A planning console's computer, supply and network switch stand on its wheeled base and need a housing. The datum is the base's flat deck, midway between the wheels; y runs to the rear.
- Four M8 screws come up through the deck at (±95, -140) and (±95, 170).
- The units stand within x = ±75 and y = -160 to 100, up to 244 mm high, with cables looping to about 400 mm.
- A 92 x 72 mm column stands at y = 150 and passes out of the top. For service the housing is unscrewed and slid 260 mm up it. A loose boot on the housing covers the gap round the column.
- At the rear, a flat panel, 172 x 246 mm, with sockets and fan is held by four M4 screws, 144 mm apart across, at about 110 and 340 mm.
- A metal trim band, 160 mm wide, follows front and top. Four M4 studs fix it to the front, 120 x 210 mm apart, the upper pair 20 mm below the top bend.
- A light strip, 10 mm high, is glued to the deck round the front and sides of the housing's foot, 0.6 mm off it.
- Wiped daily; 50 a year.

The housing has to slide as one piece, so it is a single closed shell, rotationally moulded in PP with a 5 mm wall. That needs one simple mould at 50 a year and leaves no seams to clean.

It is 244 mm wide, and its top rises from 386 mm behind the front bend to 457 mm at the rear, so the cables find room and liquid runs forward off the top. The edges are rolled with a 36 mm radius, and each side is dished 8 mm, which stiffens a large flat wall.

At 0.6 mm off, the light strip stands too close. The moulding scatters by about 1%. That is 1.2 mm a side on its width and 2.2 mm at each end on its length of 432 mm, against a gap of 0.6 mm, so a large housing will not go in. The strip's designer is therefore asked to stand it 2.5 mm off, which is 1.9 mm further out, and to move the hole for its lead with it. That leaves a large housing 1.3 mm at each side and 0.3 mm at the front, and the strip still lies on the flat of the deck. The housing, which the model below shows alone, keeps its size.

The bottom keeps a floor round a 166 x 380 mm opening. The floor takes the nuts for the M8 screws, and the opening passes over the units as the housing is lifted. The column's hole is 98 x 76 mm, 3 and 2 mm clear a side, so the housing slides without scraping paint. Behind the rear panel, a 160 x 210 mm window is routed.

The part in CadQuery (millimetres):

```python
"""Console housing. z = 0 is the ground under the wheels; the deck lies at z = 200."""

import math
import cadquery as cq

LEFT = (-1, 0, 0)


def corners(points):
    """A closed outline of (x, y, radius) corners as (start, middle, end) of each corner's arc."""
    arcs = []
    for k, (x, y, r) in enumerate(points):
        here = cq.Vector(x, y)
        before, after = ((cq.Vector(*p[:2]) - here).normalized() for p in (points[k - 1], points[(k + 1) % len(points)]))
        half = before.getAngle(after) / 2
        inward = (before + after).normalized()
        middle = here + inward * (r / math.sin(half) - r)
        arcs.append((here + before * (r / math.tan(half)), middle, here + after * (r / math.tan(half))))
    return arcs


def inset(points, by):
    """The clockwise, convex outline moved inward."""
    moved = []
    for k, (x, y, r) in enumerate(points):
        here = cq.Vector(x, y)
        u = (here - cq.Vector(*points[k - 1][:2])).normalized()
        v = (cq.Vector(*points[(k + 1) % len(points)][:2]) - here).normalized()
        corner = here + (v - u) * (by / v.cross(u).z)
        moved.append((corner.x, corner.y, r and r - by))
    return moved


def outline(points, x):
    """The closed wire through (y, z, radius) corners, at x."""
    arcs = corners(points)
    wire = cq.Workplane("YZ", origin=(x, 0, 0)).moveTo(arcs[-1][2].x, arcs[-1][2].y)
    for (start, middle, end), (_, _, r) in zip(arcs, points):
        wire = wire.lineTo(start.x, start.y)
        if r:
            wire = wire.threePointArc((middle.x, middle.y), (end.x, end.y))
    return wire.close()


def oblong(width, height, r):
    return cq.Sketch().rect(width, height).vertices().fillet(r)


HOLLOW_WALL = 5
COLUMN_W = 92
COLUMN_D = 72
DECK_Z = 200
COLUMN_Y = 150
HOUSING_BOLTS = [(x, y) for x in (-95, 95) for y in (-140, 170)]
HOUSING = [(-203, 150, 0), (-172, 574, 72), (220, 668, 42), (234, 150, 0)]
HOUSING_HALF = 122
DISH = [(-130, 100, 0), (-106, 526, 56), (290, 650, 0), (290, 100, 0)]
BACK_PLANE = cq.Plane((0, *HOUSING[3][:2]), LEFT, (0, HOUSING[2][1] - HOUSING[3][1], HOUSING[3][0] - HOUSING[2][0]))
BACK_SCREWS = [(x, y) for x in (-72, 72) for y in (160, 390)]


def housing_skin(wall=0):
    roll = 36
    skin = (
        outline(inset(HOUSING, wall), wall - HOUSING_HALF)
        .extrude(2 * (HOUSING_HALF - wall))
        .edges()
        .filter(lambda e: abs(e.Center().x) > 100 and e.Center().z > 200)
        .fillet(roll - wall)
    )
    for side in (1, -1):
        bottom = outline(inset(DISH, 22 - wall / 5), side * (HOUSING_HALF - 8 - wall))
        mouth = outline(inset(DISH, -3 - wall / 5), side * (HOUSING_HALF + 1 - wall))
        skin = skin.cut(cq.Workplane(obj=cq.Solid.makeLoft([bottom.val(), mouth.val()], True)))
    above = cq.Workplane("XY", origin=(0, 0, DECK_Z + wall)).rect(600, 600).extrude(600)
    return skin.intersect(above)


BAND_KNEE = corners(HOUSING)[1][0]
BAND_PLANE = cq.Plane((0, BAND_KNEE.x, BAND_KNEE.y), LEFT, (0, HOUSING[1][1] - HOUSING[0][1], HOUSING[0][0] - HOUSING[1][0]))
BAND_STUDS = [(x, y) for x in (-60, 60) for y in (-20, -230)]

housing_floor = cq.Workplane("XY", origin=(0, 15, DECK_Z - 1)).placeSketch(oblong(166, 380, 20)).extrude(9)
column_hole = (
    cq.Workplane("XY", origin=(0, COLUMN_Y, 600))
    .placeSketch(oblong(COLUMN_W + 6, COLUMN_D + 4, 14))
    .extrude(100)
)
back_window = (
    cq.Workplane(BACK_PLANE)
    .workplane(offset=-8)
    .center(0, 275)
    .placeSketch(oblong(160, 210, 10))
    .extrude(9)
)

housing_nuts = (
    cq.Workplane("XY", origin=(0, 0, DECK_Z - 0.5))
    .pushPoints(HOUSING_BOLTS)
    .circle((8 + 3) / 2)
    .extrude(HOLLOW_WALL + 4.5)
)
back_nuts = (
    cq.Workplane(BACK_PLANE)
    .workplane(offset=0.5)
    .pushPoints(BACK_SCREWS)
    .circle((4 + 3) / 2)
    .extrude(-(HOLLOW_WALL + 4.5))
)
band_studs = (
    cq.Workplane(BAND_PLANE)
    .workplane(offset=-0.5)
    .pushPoints(BAND_STUDS)
    .circle(6 / 2)
    .extrude(HOLLOW_WALL + 2.5)
)

housing = (
    housing_skin()
    .cut(housing_skin(HOLLOW_WALL))
    .cut(housing_floor)
    .cut(column_hole)
    .cut(back_window)
    .cut(housing_nuts)
    .cut(back_nuts)
    .cut(band_studs)
)

result = housing
```
